The foot of a palletizing robot stands on eight M24 anchors on an 800 mm circle, 7.5° either side of each diagonal, with two opposite 45 mm guide sleeves, and carries the turning axis's reducer 188 mm above the floor on a 240 mm pilot and eighteen M16 screws from below on a 300 mm circle. A cable sleeve of 110 mm enters its centre from below. A 25 mm thick stop dog pivots 165 mm up and 240 mm out at 225°, between two 25 mm pegs 82 mm from its pivot, and a bent 64 mm stop pin must be able to drop out at 335 mm radius. Behind, it houses the electrics and a 650 × 182 mm connector plate, sealed to IP67, all within 1,400 × 950 mm; it takes 12 kN m of twist and 30 kN m of tilting, and 600 are needed a year.

Pads, ribs and a closed electrics box in one piece, 600 times a year, call for a sand casting in ductile iron.

Tilting adds 2 × 30 / (8 × 0.4) = 19 kN to the worst anchor, so each of the eight gets its own 18 mm rib towards the centre. Only four milled pads touch the floor; the rim between them stays at least 12 mm clear and is left as cast. The anchor heads sit on faces 92 mm up.

Under the reducer the deck is 45 mm thick between its machined faces. The dog's pad and both peg bosses merge into one raised island, and each peg stands 40 mm deep. A 96 mm hole in the deck lets the bent pin drop.

The box lies behind the round foot and brings the length to 1,230 mm. Its side walls run on past the connector plate and shelter the plugs. The harness passes to the centre through a milled entry face that takes a sealed frame.

CAD program (build123d, mm):

```python
"""Base."""

import math
from collections import namedtuple
from functools import cache
from build123d import *

DRAFT, STOCK = 1.5, 3
LEAD_IN = 1
EDGE_BREAK = 0.5  # off the mouths of open holes
CHAMFER_MILL, CHAMFER_TIP = 10, 1.5  # its diameter, and how deep its point runs beside an edge
PRESS = 0.04
PITCH = {3: 0.5, 4: 0.7, 5: 0.8, 6: 1, 8: 1.25, 10: 1.5, 12: 1.75, 16: 2, 20: 2.5}
CLEAR = {3: 3.4, 4: 4.5, 5: 5.5, 6: 6.6, 8: 9, 10: 11, 12: 13.5, 16: 17.5, 20: 22}
FINE = 1.5  # pitch of the vent plugs
ZERO_D = 8  # each axis has two reamed holes that a gauge pin joins at its zero
BASE_R, BASE_HALF, BASE_RIM, BASE_DECK, BASE_TOP, FOOT = 450, 410, 112, 160, 188, 12
BOX_REAR, BOX_WALL, BOX_FRONT, BOX_TOP, BOX_HALF = -780, -660, -385, 211, 378
ANCHOR_R, ANCHOR_ANGLES = 400, [corner + side for corner in (45, 135, 225, 315) for side in (-7.5, 7.5)]
BASE_BOSS, ANCHOR_SEAT = 372, 56
BASE_SEAT, SLEEVE_D, GUIDE_SLEEVE_D = 143, 110, 45
STOP_ANGLE = 45
STOP_R = 335
HATCH_ANGLE, HATCH_D = 90, 96  # a bent stop pin drops through this hole in the deck, and is lifted out beside the frame
DOG_R = 240
DOG_Z = 165
DOG_SWING = 40
ZERO_1, DECK_BOSSES = (293, -85, 158), [(367, 17, 144), (-26, -282, 160)]
LASHING_EYE, LASHING_EYE_Y, GUSSET_Y = (-350, 181), 382, 195
TRUNK_HIGH = 33
NEAR, FAR, UP, DOWN, AHEAD, BEHIND = (0, -1, 0), (0, 1, 0), (0, 0, 1), (0, 0, -1), (1, 0, 0), (-1, 0, 0)
ORIGIN = (0, 0, 0)
Facing = namedtuple("Facing", "name spots way d inner over", defaults=(0, STOCK))
Track = namedtuple("Track", "name spots way d over", defaults=(STOCK,))
Flank = namedtuple("Flank", "name spots way over d", defaults=(20,))  # a wall that the side of the cutter makes
Seat = namedtuple("Seat", "name spots way d depth cored", defaults=(0,))
LineBore = namedtuple("LineBore", "name spots way d depth")  # right through, in one pass of a piloted boring bar
Rim = namedtuple("Rim", "name spots way d out", defaults=(1,))  # the chamfer round a faced boss, or with out = -1 round a mouth
Lobes = namedtuple("Lobes", "name spots way ds")  # one chamfer round faced bosses that run into each other
Groove = namedtuple("Groove", "name spots way d depth")
Channel = namedtuple("Channel", "name spots way d width depth")
Holes = namedtuple("Holes", "name spots way d depth kind pitch mouth", defaults=("plain", None, 0))  # mouth: the chamfer of a hole that stays open


def polar(r, angle):
    return r * math.cos(math.radians(angle)), r * math.sin(math.radians(angle))


def across(point, y):
    """A point of the side view, at y."""
    return point[0], y, point[1]


def facing(at, way):
    return Plane(at, x_dir=FAR if abs(way[0]) > 0.9 else AHEAD, z_dir=way)


def circle_of(count, d, at=ORIGIN, way=UP, start=0):
    return [tuple(facing(at, way).from_local_coords(polar(d / 2, start + 360 * k / count))) for k in range(count)]


def side(y):
    return Plane.XZ.offset(-y)


def belt(*circles):
    """The outline that runs anticlockwise round circles (x, y, r); a negative radius is a hollow."""
    runs = []
    for (x0, y0, r0), (x1, y1, r1) in zip(circles, circles[1:] + circles[:1]):
        heading = math.atan2(y1 - y0, x1 - x0) + math.asin((r0 - r1) / math.hypot(x1 - x0, y1 - y0))
        out = Vector(math.sin(heading), -math.cos(heading))
        runs.append((Vector(x0, y0) + out * r0, Vector(x1, y1) + out * r1))
    with BuildSketch() as outline:
        with BuildLine():
            for (start, end), (following, _) in zip(runs, runs[1:] + runs[:1]):
                Line(start, end)
                TangentArc(end, following, tangent=end - start)
        make_face()
    return outline.sketch


def rounded(*corners):
    """A polygon of corners (x, y), or (x, y, radius) where they are round."""
    if sum(a[0] * b[1] - a[1] * b[0] for a, b in zip(corners, corners[1:] + corners[:1])) < 0:
        corners = corners[::-1]
    with BuildSketch() as outline:
        Polygon(*[c[:2] for c in corners], align=None)
        for x, y, radius in (c for c in corners if len(c) == 3):
            fillet(outline.vertices().sort_by_distance((x, y, 0))[0], radius)
    return outline.sketch


def oval(start, end, width):
    return belt((*start, width / 2), (*end, width / 2))


def prism(outline, plane, height, edge=0, draft=0):
    """An outline drawn up from a plane, with draft and a rounded far edge."""
    with BuildPart() as solid:
        with BuildSketch(plane):
            add(outline)
        extrude(amount=abs(height), taper=draft)
        if edge:
            fillet(solid.faces().sort_by(Axis(plane.origin, plane.z_dir))[-1].edges(), edge)
        if height < 0:
            mirror(about=plane, mode=Mode.REPLACE)
    return solid.part


def slab(outline, y0, y1, edge=0, draft=DRAFT):
    """An outline of the side view, drawn from y0 to y1."""
    return prism(outline, side(y0), y0 - y1, edge, draft)


def spun(*corners, at=ORIGIN, way=UP):
    """A section of corners (r, height) revolved about way."""
    plane = facing(at, way)
    with BuildPart() as solid:
        with BuildSketch(Plane(at, x_dir=plane.x_dir, z_dir=-plane.y_dir)):
            add(rounded(*corners))
        revolve(axis=Axis(at, way))
    return solid.part


def post(point, z0, z1, d0, d1=None):
    """An upright boss about a point of the plan, from z0 to z1."""
    return spun((0, z0), (d0 / 2, z0), ((d1 or d0) / 2, z1), (0, z1), at=(*point[:2], 0))


def block(x0, x1, y0, y1, z0, z1, edge=0):
    with BuildPart() as solid:
        with Locations(((x0 + x1) / 2, (y0 + y1) / 2, (z0 + z1) / 2)):
            Box(abs(x1 - x0), abs(y1 - y0), abs(z1 - z0))
        if edge:
            fillet(solid.edges(), edge)
    return solid.part


def drilled_depth(holes):
    """How deep the drill's full diameter goes: under a thread, three pitches further."""
    return holes.depth + 3 * (holes.pitch or PITCH[holes.d]) if holes.kind == "tap" else holes.depth


def cut_section(cut):
    r = cut.d / 2
    if isinstance(cut, Facing):
        return (cut.inner / 2, 0), (r, 0), (r, cut.over + 1), (cut.inner / 2, cut.over + 1)
    if isinstance(cut, Channel):
        inner, outer = r - cut.width / 2, r + cut.width / 2
        return (inner, 0), (outer, 0), (outer, -cut.depth), (inner, -cut.depth)
    if isinstance(cut, Rim):
        tip, half = r + cut.out * (CHAMFER_TIP - LEAD_IN), CHAMFER_MILL / 2
        return (tip, -CHAMFER_TIP), (tip + half, half - CHAMFER_TIP), (tip - half, half - CHAMFER_TIP)
    if isinstance(cut, Seat):
        return (0, 0), (r + LEAD_IN, 0), (r, -LEAD_IN), (r, -cut.depth), (0, -cut.depth)
    if isinstance(cut, LineBore):
        return (0, 0), (r + LEAD_IN, 0), (r, -LEAD_IN), (r, LEAD_IN - cut.depth), (r + LEAD_IN, -cut.depth), (0, -cut.depth)
    mouth = [(0, 2), (r + cut.mouth + 2, 2), (r, -cut.mouth)] if isinstance(cut, Holes) and cut.mouth else []
    if isinstance(cut, Holes) and cut.kind == "tap":
        core, deep = r - (cut.pitch or PITCH[cut.d]) / 2, drilled_depth(cut)
        return *(mouth or [(0, 2), (r, 2)]), (r, -cut.depth), (core, -cut.depth), (core, -deep), (0, -deep - 0.36 * core)
    if isinstance(cut, Holes) and cut.kind == "sunk":  # for an ISO 10642 head
        head = 1.12 * next(size for size, d in CLEAR.items() if d == cut.d)
        return (0, 0), (head, 0), (r, r - head), (r, -cut.depth), (0, -cut.depth)
    if isinstance(cut, Holes) and cut.kind == "ream":
        return (0, 0), (r + LEAD_IN / 2, 0), (r, -LEAD_IN / 2), (r, -cut.depth), (0, -cut.depth)
    return *(mouth or [(0, 0), (r, 0)]), (r, -cut.depth), (0, -cut.depth)


def cutters(cut):
    """The metal that a machined feature takes away."""
    if isinstance(cut, (Track, Flank)):
        plane = facing(cut.spots[0], cut.way)
        path = [tuple(plane.to_local_coords(Vector(p)))[:2] for p in cut.spots]
        return [prism(oval(a, b, cut.d), plane, cut.over + 1) for a, b in zip(path, path[1:])]
    if isinstance(cut, Lobes):
        sections = [cut_section(Rim(cut.name, cut.spots, cut.way, d)) for d in cut.ds]
        with BuildPart() as vee:
            for flank, mode in ((1, Mode.ADD), (2, Mode.SUBTRACT)):
                add([spun((0, -CHAMFER_TIP), s[0], s[flank], (0, s[flank][1]), at=spot, way=cut.way) for s, spot in zip(sections, cut.spots)], mode=mode)
        return [vee.part]
    tool = spun(*cut_section(cut))
    return [tool.moved(facing(spot, cut.way).location) for spot in cut.spots]


ANCHORS = [polar(ANCHOR_R, angle) for angle in ANCHOR_ANGLES]
DOG, DOG_PAD = polar(DOG_R, STOP_ANGLE + 180), polar(DOG_R + 32, STOP_ANGLE + 180)
DOG_WIDTH, DOG_PEG_D, DOG_PEG_R, DOG_PEG_DEPTH = 40, 25, 82, 40  # each peg backs the dog right behind the pin
DOG_BOSS, DOG_PEG_BOSS = 154, 60
DOG_PEG_ANGLE = DOG_SWING + math.degrees(math.asin((DOG_WIDTH + DOG_PEG_D) / 2 / DOG_PEG_R))
DOG_PEGS = [tuple(Vector(*DOG, DOG_Z) + Vector(polar(DOG_PEG_R, STOP_ANGLE + 180 + way * DOG_PEG_ANGLE))) for way in (1, -1)]
LID_ROWS = (BOX_WALL + 9, BOX_FRONT - 10)
LID_SCREWS = [(x, y, BOX_TOP) for x in (-740, -523) for y in (-390, 390)] + [(x, y, BOX_TOP) for x in LID_ROWS for y in range(-390, 391, 156)]
PANEL_SCREWS = [(BOX_WALL, y, z) for y in range(-310, 311, 155) for z in (39, 195)]
BOX_FLOOR, BOX_CLAMP_X, CLAMP_HALF = FOOT + 14, -448, 60
BOX_CLAMP_SCREWS = [(BOX_CLAMP_X, y, BOX_FLOOR) for y in (-CLAMP_HALF, CLAMP_HALF)]
BOX_EARTH, SLEEVE_RING_Z = (BOX_CLAMP_X - 5, 120, BOX_FLOOR), BASE_SEAT + 25
BOX_VENTS = [(-520, y, BOX_FLOOR) for y in (-330, 330)]
BOX_RUN, BOX_MIDDLE = BOX_FLOOR + TRUNK_HIGH, 112
ENTRY_Z = BOX_RUN + 2
ENTRY_OPENING = (112, 46)
ENTRY_WALL = 22
ENTRY_SCREWS = [(BOX_FRONT - ENTRY_WALL, y, ENTRY_Z) for y in (-68, 68)]
BASE_CUTS = [
    Facing("feet", [(*polar(ANCHOR_R, a), 0) for a in (45, 135, 225, 315)], DOWN, 190),
    Seat("guide sleeve seats", [(*p, 0) for p in ANCHORS[::4]], DOWN, GUIDE_SLEEVE_D, 10, 30),  # two sleeves in the foundation locate the robot
    *[Flank("connector plate face", [(BOX_WALL - 10, y, BOX_MIDDLE - way[2]) for y in (-335, 335)], way, BOX_TOP + STOCK - BOX_MIDDLE) for way in (UP, DOWN)],
    Flank("cable entry face", [(BOX_FRONT - ENTRY_WALL - 40, y, BOX_FLOOR + 1) for y in (-88, 88)], UP, 74, 80),
    Holes("cable entry screws", ENTRY_SCREWS, BEHIND, 8, 14, "tap"),
    Facing("screw seat", [(0, 0, BASE_SEAT)], DOWN, 332, 268),
    Facing("sleeve seat", [(0, 0, BASE_SEAT)], DOWN, 146, 96),
    Seat("sleeve bore", [(0, 0, BASE_SEAT)], DOWN, SLEEVE_D, 40, 102),
    Groove("sleeve O-ring groove", [(0, 0, SLEEVE_RING_Z - 2)], DOWN, SLEEVE_D + 4.7, 4),
    Holes("sleeve screws", circle_of(4, 126, (0, 0, BASE_SEAT), DOWN), DOWN, 6, 14, "tap"),
    Facing("reducer face", [(0, 0, BASE_TOP)], UP, 380, 228),
    Rim("reducer face", [(0, 0, BASE_TOP)], UP, BASE_BOSS),
    Seat("reducer pilot", [(0, 0, BASE_TOP)], UP, 240, 8, 232),
    Holes("reducer screws", circle_of(18, 300, (0, 0, BASE_TOP)), UP, CLEAR[16], BASE_TOP - BASE_SEAT),
    Facing("anchor seats", [(*p, 92) for p in ANCHORS], UP, ANCHOR_SEAT, 16, 40),
    Rim("anchor seats", [(*p, BASE_RIM - 2) for p in ANCHORS], UP, ANCHOR_SEAT, -1),
    Facing("stop dog pad", [(*DOG_PAD, DOG_Z)], UP, 160),
    Facing("dog peg bosses", DOG_PEGS, UP, 68),
    Lobes("stop dog pad", [(*DOG_PAD, DOG_Z), *DOG_PEGS], UP, (DOG_BOSS, DOG_PEG_BOSS, DOG_PEG_BOSS)),
    Holes("stop dog screw", [(*DOG, DOG_Z)], UP, 16, 26, "tap"),
    Holes("stop dog pegs", DOG_PEGS, UP, DOG_PEG_D - PRESS, DOG_PEG_DEPTH, "dowel"),  # an undersize dowel reamer
    Track("box rim", [(x, y, BOX_TOP) for x, y in ((-790, -392), (LID_ROWS[1], -392), (LID_ROWS[1], 392), (-790, 392))], UP, 48),
    Track("box rear rim", [(LID_ROWS[0], y, BOX_TOP) for y in (-380, 380)], UP, 32),
    Holes("lid screws", LID_SCREWS, UP, 6, 10, "tap"),
    Holes("connector plate screws", PANEL_SCREWS, BEHIND, 6, 9.5, "tap"),
    Holes("harness clamp and earth screws", [*BOX_CLAMP_SCREWS, BOX_EARTH], UP, 8, 12.5, "tap"),
    Holes("vent plugs", BOX_VENTS, UP, 12, BOX_FLOOR - FOOT, "tap", FINE),
    *[Holes("fork lift fixings", [(-672, way[1] * 408, 84), (-60, way[1] * 408, 78)], way, 12, 14, "tap", mouth=EDGE_BREAK) for way in (NEAR, FAR)],
    *[Holes("lashing eyes", [across(LASHING_EYE, y + way[1] * 12) for y in (-LASHING_EYE_Y, LASHING_EYE_Y)], way, 20, 13, mouth=LEAD_IN) for way in (NEAR, FAR)],
    Holes("side fixing", [(-36, -409, 42)], NEAR, 8, 12, "tap", mouth=EDGE_BREAK),
    Holes("zero hole", [ZERO_1], UP, ZERO_D, 38, "ream"),
]


def entry_outline(width, height):
    return rounded(*[(i * width / 2, ENTRY_Z + j * height / 2, 8) for i, j in ((-1, -1), (1, -1), (1, 1), (-1, 1))])


def deck_web(outline, y, thick):
    """An upright wall on the deck, in front of the box."""
    return slab(outline, y - thick, y + thick, draft=0) & prism(oval((-420, y), (-280, y), thick), Plane.XY.offset(100), 120, draft=DRAFT)


@cache
def base_rooms():
    """The ribbed hollow under the deck, and the connector box with its porch and cable tunnel."""
    with BuildPart() as under:
        add(spun((0, -40), (422, -40), (422, 92, 20), (262, 136, 40), (190, 136), (180, BASE_SEAT - STOCK), (0, BASE_SEAT - STOCK)))
        add(block(BOX_FRONT - 20, 0, -400, 400, -40, 88))
        add(block(BOX_FRONT + STOCK, 500, -384, 384, -50, 200), mode=Mode.INTERSECT)
        for angle in ANCHOR_ANGLES:
            add(prism(oval(polar(205, angle), polar(520, angle), 18), Plane.XY.offset(150), -120), mode=Mode.SUBTRACT)
            add(prism(oval(polar(ANCHOR_R, angle), polar(420, angle), 76), Plane.XY.offset(150), FOOT - 150), mode=Mode.SUBTRACT)
        add(post(DOG_PAD, 120, 150, 146, 152), mode=Mode.SUBTRACT)
        add([post(p, 108, 150, 60, 66) for p in DOG_PEGS], mode=Mode.SUBTRACT)
        for first, second in zip(ANCHORS[::2], ANCHORS[1::2]):
            add(prism(oval(first, second, 116), Plane.XY.offset(150), -62), mode=Mode.SUBTRACT)
        add(spun((0, 100), (51, 100), (51, BASE_TOP - 10), (116, BASE_TOP - 10), (116, 240), (0, 240)))
        add(post(polar(STOP_R, HATCH_ANGLE), 60, 190, HATCH_D))
    with BuildPart() as box:
        add(block(BOX_WALL + 18, BOX_FRONT - 20, -BOX_HALF, BOX_HALF, BOX_FLOOR, 280, 10))
        add(block(BOX_FRONT - ENTRY_WALL - STOCK, BOX_FRONT, -86, 86, FOOT, 100), mode=Mode.SUBTRACT)  # pad for the cable entry frame
        add(block(BOX_REAR - 50, BOX_WALL - STOCK, -BOX_HALF, BOX_HALF, -40, 280, 10))
        add(block(BOX_WALL - 30, BOX_WALL + 50, -295, 295, 52, 182, 12))
        add(prism(entry_outline(*ENTRY_OPENING), Plane.YZ.offset(BOX_FRONT - 70), 110))
    return under.part, box.part


@cache
def base_casting():
    with BuildSketch() as plan:
        Circle(BASE_R)
        Rectangle(2 * BASE_R, 2 * BASE_HALF, mode=Mode.INTERSECT)
        Rectangle(-BOX_REAR + 20, 2 * BASE_HALF, align=(Align.MAX, Align.CENTER))
        fillet(plan.vertices().filter_by_position(Axis.X, 150, 260), 150)
    with BuildPart() as rib:
        add(prism(rounded((235, -50, 12), (405, -50, 12), (405, 50, 12), (235, 50, 12)), Plane.XY.offset(110), 60, draft=3))
        add(spun((0, 100), (440, 100), (440, BASE_RIM + 5), (265, BASE_DECK + 4), (0, BASE_DECK + 4)), mode=Mode.INTERSECT)
    with BuildPart() as base:
        add(spun((0, FOOT), (640, FOOT), (640, BASE_RIM), (440, BASE_RIM, 80), (265, BASE_DECK, 60), (188, BASE_DECK, 6), (BASE_BOSS / 2, BASE_TOP + STOCK), (0, BASE_TOP + STOCK)))
        add([rib.part, *[post(p, p[2] - 16, p[2], 32, 26) for p in (ZERO_1, *DECK_BOSSES)]])
        for first, second in zip(ANCHORS[::2], ANCHORS[1::2]):
            add(prism(oval(first, second, 110), Plane.XY.offset(150), BASE_RIM - 152, draft=20), mode=Mode.SUBTRACT)  # a flat round each pair of anchors
        add(slab(rounded((-700, FOOT), (-340, FOOT), (-362, BASE_RIM), (BOX_FRONT, BOX_TOP + STOCK), (BOX_REAR, BOX_TOP + STOCK)), -420, 420, draft=0))
        add(prism(plan.sketch, Plane.XY.offset(FOOT), 220, draft=DRAFT), mode=Mode.INTERSECT)
        for way in (-1, 1):
            add(deck_web(belt((-385, 115, 10), (-322, 115, 10), (*LASHING_EYE, 27), (-385, 190, 10)), way * LASHING_EYE_Y, 28))
            add(deck_web(rounded((-385, 105), (-300, 105), (-385, 195)), way * GUSSET_Y, 18))
        add(post(DOG_PAD, 125, DOG_Z + STOCK, 160, DOG_BOSS))
        add([post(p, 125, DOG_Z + STOCK, 68, DOG_PEG_BOSS) for p in DOG_PEGS])
        add([post(p, FOOT, FOOT - 10, 20, 18) for p in (*BOX_CLAMP_SCREWS, BOX_EARTH)])  # they keep the holes blind, and are small enough to freeze with the floor
        add(slab(rounded((-385, 0), (40, 0), (20, 30, 8), (-365, 30, 8)), -420, 420, draft=0) - block(-400, 50, -380, 380, 0, 40), mode=Mode.SUBTRACT)
        for room in base_rooms():
            add(room, mode=Mode.SUBTRACT)
        for first, second in zip(ANCHORS[::2], ANCHORS[1::2]):
            add(prism(oval(first, second, 72), Plane.XY.offset(FOOT), -FOOT - STOCK, draft=3))
        add([post(anchor, -10, 150, 30) for anchor in ANCHORS], mode=Mode.SUBTRACT)  # for M24 anchor bolts on a circle of 800
    return base.part


blank = base_casting()
cuts = BASE_CUTS

with BuildPart() as piece:
    add(blank)
    for kinds in ((Facing, Track, Flank, Seat, LineBore, Groove, Channel), (Rim, Lobes), Holes):
        if tools := [tool for cut in cuts if isinstance(cut, kinds) for tool in cutters(cut)]:
            add(tools, mode=Mode.SUBTRACT)

result = piece.part
```
